- Front skin of a floor robot between its lower lip and the scanner's viewing slot, and the floor of that slot.
- Datum: scanner axis on the deck's top; x sideways, y rearward, z up.
- The scanner is 48 in diameter and sees outward from about z 20. Splashes must not run down round it.
- The body is 485 wide at z 3. Its front is at y -40 there and at y -50 at z -50. The lip's top edge runs from z -51 in front to z -16 at the sides.
- Charging contacts of 30 x 8 pass the skin at x ±67, z -34.
- Sensor pods come up from the lip at x ±117, to z -29.
- M4 threads in the deck at (±182, 127) and (±60, 54). A pipe grommet of 32 diameter at (-155, 125).
- Other gear stands on the deck behind the line (±40, 55), (±40, 75), (±83, 75), (±158, 119), (±158, 143), (±210, 143). Two cable grommets of 36 diameter, at (104, 106) and (139, 126), reach 2 ahead of it.
- The slot's back wall is a separate part that stands on this floor, from y 33 behind the scanner to about y 140 at the sides. Its screws pass through the floor into the threads at (±60, 54).
- Silver side panels, the flanks, lap over the skin's rear ends. Their screw tabs, 18 wide, pass in under the deck at (±221, 156), from z -8 to z -5.
- 1,200 a year.

Skin and slot floor are one ABS moulding with 3 mm walls, so no joint lies between them. The slot's back wall does meet the floor in a joint, and is set on a bead of silicone sealant. The floor rests on the deck and the skin hangs down in front of it to just above the lip. The body narrows upward, which gives the draft for drawing it that way.

A collar 3 high surrounds the scanner with 1 mm of play. Water on the slot's floor has to rise over it before it reaches this gap, and at z 6 its top stays well below the scanner's view. Splashes that strike the scanner itself run down its side inside the collar, and an open gap would let them through. So the 1 mm gap is filled all round with silicone sealant, up to the collar's top, once scanner and skin are screwed down. To take out either, this seal is cut, and laid anew afterwards.

The contact windows are 30.2 x 8.2. They face forward, across the draw, so each has a slide. The skin is also cut out round the two pods.

Behind the scanner the floor is cut back to clear the gear on the deck, and its edge has a round notch of 35 mm diameter for the grommet. Four 4.5 mm holes match the deck's threads; the inner pair is drilled after moulding, which also removes the sprue's stub.

CAD program (build123d, mm):

```python
"""Band. The black band under the lidar slot, with the slot's floor. Here the axis of the scanner (lidar) is at x = 0, y = -225, and the deck's top at z = 205."""

import math
from functools import cache
from build123d import *

WALL = 3
SHELL_SEAM_Y = 95
LIP_SEAM_Y = -100
HULL_ROWS = [(125, 247, -281, 336, 1.0), (417, 232, -226, 333, 0.88), (495, 228, -271, 332, 0.76)]  # z, half width, nose, tail, fullness of the nose
FLANK_PROUD = ((40, 16), (440, 10))  # z, how far the silver stands off the black
LIP_Z = 90
LIP_STATIONS = [  # angle from the side, reach of the edge, its lean, heights of shoulder, root, crease and top
    (0, 274, 7, 128, 134, 172, 189), (8, 277, 6, 124, 133, 163, 177), (16, 285, 5, 118, 131, 155, 172), (24, 296, 3, 110, 129, 150, 169), (32, 296, 1, 105, 128, 146, 166),
    (42, 274, 1, 104, 127, 143, 162), (52, 250, 1, 104, 126, 141, 159), (64, 228, 1, 104, 126, 140, 156), (77, 215, 1, 104, 126, 140, 155), (90, 211, 1, 104, 126, 140, 154)]
SLOT_Z = 208
LIDAR_Y, LIDAR_D = -225, 48
POD_AT = (117, -260, 157)
PLATE_X = 67
PLATE_Z = 171
DECK_Z = 205
DECK_T = 5
UNDER_DECK = DECK_Z - DECK_T
BAND_SCREW, LINER_SCREW = (182, -98), (60, -171)
EXHAUST_AT = (-155, -100)
EXHAUST_HOLE = 28
CUT = Mode.SUBTRACT
KEEP = Mode.INTERSECT
X, Y, Z = Vector(1, 0, 0), Vector(0, 1, 0), Vector(0, 0, 1)
SIDES = (1, -1)


def both(points):
    """Points and their mirror images across x = 0."""
    return [(side * p[0], *p[1:]) for p in points for side in SIDES]


def outline(half):
    """A closed symmetric outline from its +x half."""
    return [*half, *((-p[0], *p[1:]) for p in reversed(half) if p[0])]


def shape(corners, radius=0):
    """A polygon with rounded corners; a third number in a corner is its own radius."""
    with BuildSketch() as sketch:
        with BuildLine():
            Polyline(*(c[:2] for c in corners), close=True)
        make_face()
        for c in corners:
            if r := c[2] if len(c) > 2 else radius:
                fillet(sketch.vertices().sort_by_distance((*c[:2], 0))[0], r)
    face = sketch.sketch.face()
    return face if face.normal_at().Z > 0 else -face


def rect(u0, u1, v0, v1, radius=0):
    return shape([(u0, v0), (u1, v0), (u1, v1), (u0, v1)], radius)


def disc(d, u=0, v=0):
    return Pos(u, v) * Face(Wire.make_circle(d / 2))


def across(axis, at):
    """The sketch plane square to an axis: (y, z) for X, (x, z) for Y, (x, y) for Z."""
    return {"X": Plane.YZ.offset(at), "Y": Plane.XZ.offset(-at), "Z": Plane.XY.offset(at)}[axis]


def prism(face, axis, start, end):
    return Solid.extrude(across(axis, start) * face, {"X": X, "Y": Y, "Z": Z}[axis] * (end - start))


def rod(d, axis, start, end, u=0, v=0):
    return prism(disc(d, u, v), axis, start, end)


def cone(d0, d1, axis, start, end, u=0, v=0):
    way = {"X": X, "Y": Y, "Z": Z}[axis] * math.copysign(1, end - start)
    return Solid.make_cone(d0 / 2, d1 / 2, abs(end - start), Plane(across(axis, start).from_local_coords((u, v, 0)), z_dir=way))


def block(x0, x1, y0, y1, z0, z1):
    return prism(rect(x0, x1, y0, y1), "Z", z0, z1)


def holes(d, axis, start, end, places):
    return [rod(d, axis, start, end, *p) for p in places]


def smooth(points, periodic=False):
    """A spline with its points at even parameters, so that two of them rule a fair surface."""
    return Edge.make_spline([Vector(p) for p in points], parameters=list(range(len(points) + periodic)), periodic=periodic)


def between(x, a, b):
    """The values at x on the straight line through rows a and b, whose first entries are x."""
    return [u + (v - u) * (x - a[0]) / (b[0] - a[0]) for u, v in zip(a[1:], b[1:])]


def hull_point(t, z, inset=0, proud=False):
    """The body's outline at height z: t runs from the nose (-1) by the +x side (0) to the tail (1)."""
    half, nose, tail, full = between(z, *(HULL_ROWS[:2] if z < HULL_ROWS[1][0] or proud else HULL_ROWS[1:]))
    if proud:
        half, nose = half + between(z, *FLANK_PROUD)[0], nose - 5
    poles = [(1, 0), (0.989, 0.4), (0.97, 0.67), (full, 1), (0, 1)] if t < 0 else [(1, 0), (0.97, 0.5), (0.87, 1), (0.78, 1), (0, 1)]
    u, v = (sum(math.comb(4, k) * abs(t) ** k * (1 - abs(t)) ** (4 - k) * p[i] for k, p in enumerate(poles)) for i in (0, 1))
    return Vector(u * (half - inset), SHELL_SEAM_Y + v * ((nose + inset if t < 0 else tail - inset) - SHELL_SEAM_Y), z)


def hull_where(passed, z, inset=0, proud=False):
    """The first point from the nose at which passed(point) holds."""
    low, high = -1, 1
    for _ in range(30):
        middle = (low + high) / 2
        low, high = (low, middle) if passed(hull_point(middle, z, inset, proud)) else (middle, high)
    return hull_point(low, z, inset, proud)


def hull_arc(end, z, inset=0, proud=False):
    side = [hull_point(end * k / 10, z, inset, proud) for k in range(11)]
    return [*side, *(Vector(-p.X, p.Y, z) for p in side[-2::-1])]


def hull_wire(z, inset=0):
    return Wire([smooth(hull_arc(-1, z, inset)), smooth(hull_arc(1, z, inset)[::-1])])


@cache
def hull(inset=0, low=30, high=505):
    """The black body as one solid, smaller all round by inset."""
    return Solid.make_loft([hull_wire(z, inset) for z in (low, *(r[0] for r in HULL_ROWS[1:2] if low < r[0] < high), high)], ruled=True)


def pod_outline(grow=0):
    x, _, z = POD_AT
    foot, head, half = 37 + grow * 1.58, 19 + grow * 0.63, 19 + grow
    return shape([(x - foot, z - half), (x + foot, z - half), (x + head, z + half), (x - head, z + half)], 8 + grow)


def pod_openings():
    opening = prism(pod_outline(0.1), "Y", -300, -205)
    return [opening, opening.mirror(Plane.YZ)]


def lip_station(row, side):
    """The lip's outer corners on a plane through its middle point: (reach, z) from its edge up to the black band."""
    angle, edge, lean, shoulder, root, crease, top = row
    way = Vector(side * math.cos(math.radians(angle)), -math.sin(math.radians(angle)))

    def reach(z, proud):
        p = hull_where(lambda p: math.degrees(math.atan2(LIP_SEAM_Y - p.Y, p.X)) < angle, z, proud=proud)
        return math.hypot(p.X, p.Y - LIP_SEAM_Y)

    fade = 1 - 0.55 * min(angle / 24, 1) if angle < 42 else 0.45 + 0.55 * (angle - 42) / 48
    swell = [reach(z, False) + (reach(z, True) - reach(z, False)) * fade for z in (root, crease)]
    return Plane((0, LIP_SEAM_Y, 0), way, way.cross(Z)), [(edge, LIP_Z), (edge - lean, shoulder), (swell[0], root), (swell[1], crease), (reach(top, False) + 2, top)]


def plate_windows():
    return [block(x - 15.1, x + 15.1, -300, -250, PLATE_Z - 4.1, PLATE_Z + 4.1) for x in (PLATE_X, -PLATE_X)]


def band_zone():
    """All that lies over the lip's top, ahead of the flanks."""
    tops = [plane.from_local_coords((corners[4][0] - 3, corners[4][1] + 0.6)) for plane, corners in (lip_station(row, 1) for row in LIP_STATIONS)]
    with BuildSketch() as side:
        with BuildLine():
            Spline((-300, tops[-1].Z - 1), *((p.Y, p.Z + 0.4) for p in (tops[7], tops[5], tops[3], tops[1], tops[0])))
            Polyline((tops[0].Y, tops[0].Z + 0.4), (LIP_SEAM_Y + 26, tops[0].Z + 4), (LIP_SEAM_Y + 27, SLOT_Z), (-300, SLOT_Z), (-300, tops[-1].Z - 1))
        make_face()
    return prism(side.sketch.face(), "X", -300, 300)


drilled = True

with BuildPart() as band:
    add(hull(0, 140, SLOT_Z))
    add(hull(WALL, 130, DECK_Z), mode=CUT)
    add(band_zone(), mode=KEEP)
    add(prism(shape(outline([(42, -172), (42, -152), (85, -152), (160, -108), (160, -84), (212, -84), (212, -60)])), "Z", DECK_Z - 2, 220), mode=CUT)
    add(cone(LIDAR_D + 6.4, LIDAR_D + 6, "Z", SLOT_Z, SLOT_Z + 3, 0, LIDAR_Y))  # the collar round the lidar; the gap inside it is filled with silicone sealant at fitting
    add([cone(LIDAR_D + 2.4, LIDAR_D + 1.8, "Z", 190, 220, 0, LIDAR_Y), rod(EXHAUST_HOLE + 7, "Z", 190, 220, *EXHAUST_AT), *holes(4.5, "Z", 190, 220, both([BAND_SCREW, LINER_SCREW] if drilled else [BAND_SCREW]))], mode=CUT)
    add(pod_openings() + plate_windows() + [prism(shape([(-81, 150), (-80, UNDER_DECK + 1), (-60, UNDER_DECK + 1), (-60, 150)]), "X", -300, 300)], mode=CUT)

result = band.part
```
